The mini tripod of a phone stabiliser is screwed to the handle by a male 1/4-20 UNC camera thread. Please design the part that carries this thread; 100,000 a year.

The datum is the flat top of the tripod's plastic hub, which meets the handle's sole. The hub's floor is 5.5 mm thick with a 6.30 mm hole, and below it a 9.8 mm recess, 11 mm deep, is open downward. In the handle a brass nut starts 0.4 mm above the datum; its thread is 6 mm long, and 6.4 mm is the full depth. The two flat faces must close before the thread bottoms.

Users tighten it by hand, up to about 1 N m, and unscrew it often. The part must neither turn in the hub nor pull out upward.

Tightening with 1 N m pulls the stud upward with about 1 / (0.2 x 0.00635) = 790 N. A press fit in plastic alone shouldn't carry that, so the stud goes in from below and has a head, 9.5 mm across and 2.2 mm high. On the hub's floor that is 20 MPa.

The shank is 10.5 mm long: 5.5 mm in the floor and 5 mm above it. That engages 4.6 mm of the nut, some three and a half turns, and stays 1.4 mm short of the bottom. The thread covers the last 6 mm, so it starts 1 mm below the hub's face and the faces can close. The tip has a 0.5 mm chamfer.

The part is headed from C10C steel. A straight knurl on the 4 mm next to the head keeps it from turning; knurl and thread are rolled, and zinc protects the steel. A smooth shank would stand only 0.05 mm over the hole, which the hole's moulding tolerance can use up. The knurl has 32 crests, measures 6.6 mm over them and bites 0.15 mm into the plastic all round. There 1 N m presses on the crests' flanks with about 17 MPa, less than the head puts on the floor.

CAD program (CadQuery, mm):

```python
"""Tripod stud; z = 0 is the head's bearing face, 5.5 mm below the hub's top, and Z points up into the handle."""

import cadquery as cq

FOOT = 44  # underside of the grip over the table
TRIPOD_THREAD = 6.35
STUD_HEAD = (9.5, 2.2)
STUD_SEAT = 38.5
STUD_PROUD = 5
STUD_KNURL = (6.6, 4, 32, 0.3)  # over the crests, length, number of grooves and their depth


r, end = TRIPOD_THREAD / 2, FOOT + STUD_PROUD - STUD_SEAT
crests, length, grooves, deep = STUD_KNURL
stud = (
    cq.Workplane("XZ")
    .moveTo(0, -STUD_HEAD[1])
    .lineTo(STUD_HEAD[0] / 2 - 0.5, -STUD_HEAD[1])
    .tangentArcPoint((STUD_HEAD[0] / 2, -STUD_HEAD[1] + 0.5), relative=False)
    .lineTo(STUD_HEAD[0] / 2, 0)
    .lineTo(crests / 2, 0)
    .lineTo(crests / 2, length - 0.3)
    .lineTo(r, length - 0.1)
    .lineTo(r, end - 0.5)
    .lineTo(r - 0.5, end)
    .lineTo(0, end)
    .close()
    .revolve(360, (0, 0, 0), (0, 1, 0))
)

# the knurl bites into the hub's hole, so that the stud can't turn
knurl = (
    cq.Workplane("XY")
    .polarArray(crests / 2, 0, 360, grooves)
    .polygon(4, 2 * deep)
    .extrude(length)
)

result = stud.cut(knurl)
```
